A toothed pulley turns in the open on the front of a gantry's beam, at hand height. Cover it so that no finger reaches pulley or belt. Twelve a year.

Datum: the beam's front face at the height of the screw's axis, level with the outer end of the screw's bearing support; x runs outward.
- Pulley: x 25 to 65 mm, 62 mm in diameter, axis 48 mm in front of the beam. The belt leaves backward through a window at x 26 to 68 mm, 80 mm high.
- The support ends at x = 0. It is 106 mm high and stands 70 mm off the beam, 80 mm over its middle 64 mm.
- A buffer's bracket is screwed to the beam above, from 57 mm upward, and ends at x = 28 mm.
- Ribs begin at x = 98 mm.

The beam can be tapped. The guard comes off from the front for belt changes.

The support already closes one side, so the guard is a box with four walls and a short lip. Laser-cut and folded DC01 of 1.5 mm suits twelve a year, painted yellow as a warning.

The front wall stands 98 mm off the beam, 18 mm clear of the pulley, which reaches 48 + 31 = 79 mm. Top and bottom walls are 108 mm apart and pass just under the buffer's bracket. Toward the support, the lip comes down only to 70 mm, where the support's shoulders take over; the outer end is closed down to the beam. The front corners are bevelled.

Two ears, 22 mm wide, each take one M5 screw from the front. The upper ear starts at x = 29 mm and so passes the bracket. Beside the ears a 5 mm slot remains along the beam, but the pulley is 22 mm behind it.

The model, in OpenSCAD:

```openscad
// Pulley guard. The origin lies on the beam's front face at the height of the screw's axis, at the brief's x = 40 mm; x runs outward, y into the beam and z up.

$fn = 96;
eps = 0.01;

CLEAR_5 = 5.5;
SUPPORT_SHOULDER = 70;
GUARD_W = 68;
GUARD_H = 108;
GUARD_D = 98;
GUARD_T = 1.5;
GUARD_EAR = 22;
GUARD_HOLES = [for (side = [-1, 1]) [0, -GUARD_T, side * (GUARD_H / 2 + 14)]];

t = GUARD_T;
h = GUARD_H / 2;
d = GUARD_D;
half = [[-t / 2, h + GUARD_EAR], [-t / 2, h], [18 - d, h], [-d, h - 18]];

function unit(v) = v / norm(v);
function reversed(list) = [for (i = [len(list) - 1 : -1 : 0]) list[i]];

// A path (y, z) followed by its mirror image below z = 0.
function mirrored(path) = concat(path, [for (p = reversed(path)) [p[0], -p[1]]]);

// The points of an arc of radius r that rounds corner p between a and b.
function arc(a, p, b, r) =
    let (
        u = unit(a - p),
        v = unit(b - p),
        angle = acos(u * v),
        centre = p + unit(u + v) * r / sin(angle / 2),
        start = p + u * r / tan(angle / 2) - centre,
        from = atan2(start[1], start[0]),
        sweep = sign(cross(-u, v)) * (180 - angle),
        steps = ceil(abs(sweep) * $fn / 360)
    )
    [for (i = [0 : steps]) centre + r * [cos(from + sweep * i / steps), sin(from + sweep * i / steps)]];

// A polygon through corners [u, v, r]; r rounds that corner.
module outline(corners) {
    n = len(corners);
    xy = [for (c = corners) [c[0], c[1]]];
    polygon([
        for (i = [0 : n - 1])
            each corners[i][2] > 0
                ? arc(xy[(i + n - 1) % n], xy[i], xy[(i + 1) % n], corners[i][2])
                : [xy[i]]
    ]);
}

// One side of a folded sheet, as corners [u, v, r].
function sheet_side(t, r, path, side) =
    let (
        last = len(path) - 1,
        normals = [for (i = [0 : last - 1]) let (v = unit(path[i + 1] - path[i])) [v[1], -v[0]]]
    )
    [for (i = [0 : last])
        let (
            m = normals[max(i - 1, 0)],
            n = normals[min(i, last - 1)],
            p = path[i] + (m + n) * side * t / 2 / (1 + m * n),
            bend = i == 0 || i == last ? 0 : r + (side * cross(m, n) > 0 ? t : 0)
        )
        [p[0], p[1], bend]];

// The section of a sheet of thickness t whose middle follows path, bent with inner radius r.
module folded(t, r, path) {
    outline(concat(sheet_side(t, r, path, 1), reversed(sheet_side(t, r, path, -1))));
}

// Extrudes a profile drawn in (y, z) along x, centred on x = middle.
module pull_x(width, middle = 0) {
    translate([middle, 0, 0])
        rotate([90, 0, 90])
            linear_extrude(width, center = true)
                children();
}

module hood() {
    difference() {
        pull_x(GUARD_W) folded(t, t, mirrored(half));
        for (side = [-1, 1])
            translate([side * (GUARD_EAR / 2 + GUARD_W) / 2, (eps - 5) / 2, 0])
                cube([GUARD_W - GUARD_EAR / 2, 5 + eps, 2 * GUARD_H], center = true);
    }
}

module end_wall(end, edge) {
    linear_extrude(2 * (h - 21), center = true)
        folded(t, t, [[0, -d], [end, -d], [end, edge]]);
    wing = [[6 - d, h - 15], [21 - t - d, h - t], [edge, h - t]];
    pull_x(t, end) polygon(mirrored(wing));
}

module pulley_guard() {
    end = (GUARD_W + 3 * t) / 2;
    difference() {
        union() {
            hood();
            // a lip down to the support, and the outer end's wall
            end_wall(-end, -SUPPORT_SHOULDER);
            end_wall(end, -t);
        }
        for (p = GUARD_HOLES)
            translate(p - [0, eps, 0])
                rotate([-90, 0, 0])
                    cylinder(d = CLEAR_5, h = t + 2 * eps);
    }
}

pulley_guard();
```
